The open end of a robot's shoulder barrel needs a lid that service staff can take off to reach the encoder and harness. Datum: the centre of the barrel's machined end face.

- The face is Ø136 outside, with three M4 threads, 10 deep, on Ø121, the first at the top.
- At the bottom, 51 from the centre, an earth screw with its tag stands 4.7 proud of the face.
- The lid may stand out 13 at most, so that it stays inside the turret's own width.
- No machine load, only knocks and hands.
- IP40: a 1 mm wire must not get in. Dry hall, visible surface.
- 1,000 a year.

A light, visible lid with no load, needed a thousand times a year, suits a moulding in ABS: the colour is in the material and nothing is machined.

The cap is a shallow dome of Ø136, flush with the barrel, and 9 mm high against the 13 allowed. With a 2 mm wall it leaves 7 mm inside at the middle and about 5.5 mm over the earth screw, which clears by about 0.8 mm. The side leans in by 0.5 mm to leave the mould, and the corner is rounded.

Three wells take the screws. Their seats lie 3.5 mm over the face, where an M4 × 12 has 8.5 mm of thread and its button head stays below the dome. Under each well a boss reaches down to the barrel's face, so tightening presses plastic on metal and does not bend the dome. The rim lies on the face all round and keeps the wire out.

CAD program (CadQuery, mm):

```python
"""Turret cap."""

import cadquery as cq

CLEAR = {2.5: 2.7, 3: 3.4, 4: 4.5, 5: 5.5, 6: 6.6, 8: 9, 10: 12}
BUTTON_HEAD = {3: (5.7, 1.65, 2), 4: (7.6, 2.2, 2.5), 5: (9.5, 2.75, 3)}  # diameter, height, key
BARREL_END_R = 68
CAP_H, CAP_INSET, CAP_SEAT = 9, 7.5, 3.5
SIDE_WALL = 2


def outline(points):
    """A sketch through corners (x, y) or (x, y, radius)."""
    corners = [p[:2] for p in points]
    sketch = cq.Sketch().polygon(corners + corners[:1])
    for x, y, r in (p for p in points if len(p) > 2):
        sketch = sketch.reset().vertices(cq.selectors.NearestToPointSelector((x, y, 0))).fillet(r)
    return sketch.reset()


def turned(points):
    """The solid that an outline of (radius, height) sweeps about Z."""
    return cq.Workplane("XZ").placeSketch(outline(points)).revolve(360, (0, 0, 0), (0, 1, 0))


def at_cap_screws(r, tool):
    """Copies of a tool at the three screws of a cap."""
    return (
        cq.Workplane("XY")
        .polarArray(r - CAP_INSET, 90, 360, 3, rotate=False)
        .eachpoint(lambda loc: tool.val().moved(loc))
    )


def round_cap(r, m, seat):
    """A domed cap; its screws bear at seat over the rim."""
    def dome(w):
        return turned([(0, -bool(w)), (r - w, -bool(w)), (r - w - 0.5, CAP_H - 2.5 - w, 5 - w), (r / 2, CAP_H - w, 200), (0, CAP_H - w)])

    well, hole = BUTTON_HEAD[m][0] / 2 + 0.5, CLEAR[m] / 2
    wells = turned([(0, seat), (well, seat), (well + 0.6, seat + 30), (0, seat + 30)])
    bosses = turned([(0, -2), (well + 1.5 - seat / 20, -2), (well + 1.7, seat), (well + 2.4, seat + 30), (0, seat + 30)])
    holes = turned([(0, -1), (hole + (seat + 1) / 80, -1), (hole, seat), (0, seat)])

    room = dome(SIDE_WALL).cut(at_cap_screws(r, bosses))
    return (
        dome(0)
        .cut(at_cap_screws(r, wells))
        .cut(room)
        .cut(at_cap_screws(r, holes))
    )


result = round_cap(BARREL_END_R, 4, CAP_SEAT)
```
